A coil spring that carries the hose of a kitchen spray, 39 mm across and of 5.5 mm wire, needs a foot to stand in and turn in, fixed at any height on a 20 mm upright tube that passes through its middle. The fixing is given: from the lower end face, a nut with an M24x1 thread enters 5.5 mm and pushes a slit ring, 22.6 mm outside and 5 mm long, into a cone of 20 degrees a side that must close it on the tube. The spring presses down with about 35 N and sideways with about 40 N, the place is wet and washed with detergent, and 3,000 are made a year.

The part is wide at the top and narrow below, so I forge it in brass and turn the insides; from bar, much of the metal would be swarf. It is then chromed.

The forging sets the outside. The cup is about 48 mm at its widest, just above the hexagon, and both ends taper away from there: the cup to 45.5 mm at its rim, the hexagon at 3.2 degrees to 30 mm across flats. The hexagon holds the part while the nut is tightened.

The spring stands in a bore of 40.2 mm, 0.6 mm clear all round so that it can turn, and 12 mm deep, which holds about its first turn against the side load. Below the floor are the M24x1 thread and the cone, from 23 to 20.3 mm. That leaves 2.3 mm between cone and floor, and 3 mm of wall outside the thread at the flats.

The part in CadQuery (millimetres):

```python
"""Spring cup."""

import math

import cadquery as cq

M24F = (24, 1)
RISER_D = 20
COLLAR_H = 15
GLAND_CONE = (8, 11.7)
CUP_D, CUP_BORE, CUP_H, CUP_AF, CUP_HEX, CUP_FLOOR, CUP_ROUND = 49, 40.2, 26, 30, 8, 14, 3.5


def gland_pocket():
    """Thread for the gland nut, and the cone that closes the ferrule."""
    return (
        cq.Workplane("XZ")
        .polyline([
            (0, 0),
            (M24F[0] / 2, 0),
            (M24F[0] / 2, 6.5),
            (23 / 2, 6.5),
            (23 / 2, GLAND_CONE[0]),
            ((RISER_D + 0.3) / 2, GLAND_CONE[1]),
            ((RISER_D + 0.3) / 2, COLLAR_H),
            (0, COLLAR_H),
        ])
        .close()
        .revolve(360, (0, 0, 0), (0, 1, 0))
    )


def cup_outside():
    body = (
        cq.Workplane("XZ")
        .polyline([(0, CUP_HEX), (CUP_D / 2, CUP_HEX), ((CUP_D - 3.5) / 2, CUP_H), (0, CUP_H)])
        .close()
        .revolve(360, (0, 0, 0), (0, 1, 0))
        .edges("<Z").fillet(CUP_ROUND)
        .edges(">Z").fillet(1.5)
    )
    # the hexagon narrows by 3.2 degrees a side towards its end
    af_top = CUP_AF + 0.9
    af_end = af_top - 2 * CUP_HEX * math.tan(math.radians(3.2))
    corners = 1 / math.cos(math.radians(30))
    flats = (
        cq.Workplane("XY")
        .polygon(6, af_end * corners)
        .workplane(offset=CUP_HEX)
        .polygon(6, af_top * corners)
        .loft(ruled=True)
    )
    return body.union(flats)


bore = cq.Workplane("XY", origin=(0, 0, CUP_FLOOR)).circle(CUP_BORE / 2).extrude(CUP_H - CUP_FLOOR)

result = cup_outside().cut(gland_pocket()).cut(bore)
```
